- Centres the free end of a thin wiring tube that runs through a fast hollow shaft in a robot's elbow.
- Tube: 18 mm outside, bonded about 122 mm away into a seat 4.5 mm long, with 0.03 mm of play. It turns ±200 degrees at up to 553 degrees a second.
- Shaft: 19 mm bore, up to 4,700 rpm. The tube must never touch it. The shaft ends 1.5 mm in front of the mounting face.
- Mounting face: square to the tube, with a land that starts 31 mm to one side of its axis.
- A circuit board stands 8 mm above that face, on pillars 38 mm to the same side and 18 mm above and below the axis.
- No lubricant, because wires and electronics are close by.
- 1,500 a year.

There is only 0.5 mm between tube and shaft all round, so the steady has to hold the tube much closer than that. Its bore is 18.1 mm, 0.05 mm of play on each side.

The tube's surface moves at no more than 90 mm/s. Acetal runs dry against steel at that speed, and it mills cleanly from 4 mm plate. With washers and screw heads on top the piece stays under the circuit board.

The outline is a ring of 14 mm radius that runs out to two 4.5 mm corners on the land, and it passes between the board's pillars. Two M3 screws in 3.4 mm holes clamp it, but they don't locate it. Two 3 mm dowels do that, 47 mm to the side. Their holes are cut in the same set-up as the bore, so the centre is right without adjustment. The steady must go on before the tube's bond sets. Until then the tube can tilt by 0.03 mm in the 4.5 mm of its seat, which is 0.8 mm at the steady, so a tube that is bonded first could set against the shaft.

The model, in CadQuery:

```python
"""Sleeve steady."""

import math
import cadquery as cq


def polar(radius, angle, centre=(0, 0)):
    return centre[0] + radius * math.cos(math.radians(angle)), centre[1] + radius * math.sin(math.radians(angle))


LEAD_IN = 0.4  # chamfer of seats, spigots and shaft ends
CLEAR = {2.5: 2.9, 3: 3.4, 4: 4.5, 5: 5.5, 6: 6.6, 8: 9, 10: 11}
SMALL_DOWEL = (3, 8)
# centres the cable sleeve's free end
STEADY_THICK = 4
STEADY_PLAY = 0.1
STEADY_SCREWS = [(36, -7), (36, 7)]
STEADY_DOWELS = [(47, -9), (47, 9)]
SLEEVE_D = 18

hub, corner = 14, 4.5  # outline radii round the sleeve and the dowels
lower, upper = STEADY_DOWELS

# direction from the centres to the ends of the lower flank, which is tangent to both arcs
normal = math.degrees(math.atan2(lower[1], lower[0]) - math.acos((hub - corner) / math.hypot(*lower)))

block = (
    cq.Workplane("XY")
    .moveTo(*polar(hub, normal))
    .lineTo(*polar(corner, normal, lower))
    .threePointArc(polar(corner, normal / 2, lower), polar(corner, 0, lower))
    .lineTo(*polar(corner, 0, upper))
    .threePointArc(polar(corner, -normal / 2, upper), polar(corner, -normal, upper))
    .lineTo(*polar(hub, -normal))
    .threePointArc((-hub, 0), polar(hub, normal))
    .close()
    .extrude(STEADY_THICK)
)

top = cq.Workplane("XY", origin=(0, 0, STEADY_THICK))

# sleeve bearing
block = (
    block.copyWorkplane(top)
    .hole(SLEEVE_D + STEADY_PLAY)
    .faces(">Z")
    .edges("%CIRCLE")
    .edges(cq.selectors.RadiusNthSelector(1))
    .chamfer(LEAD_IN)
)

# dowels
block = block.copyWorkplane(top).pushPoints(STEADY_DOWELS).hole(SMALL_DOWEL[0])

# screws
block = block.copyWorkplane(top).pushPoints(STEADY_SCREWS).hole(CLEAR[3])

result = block
```
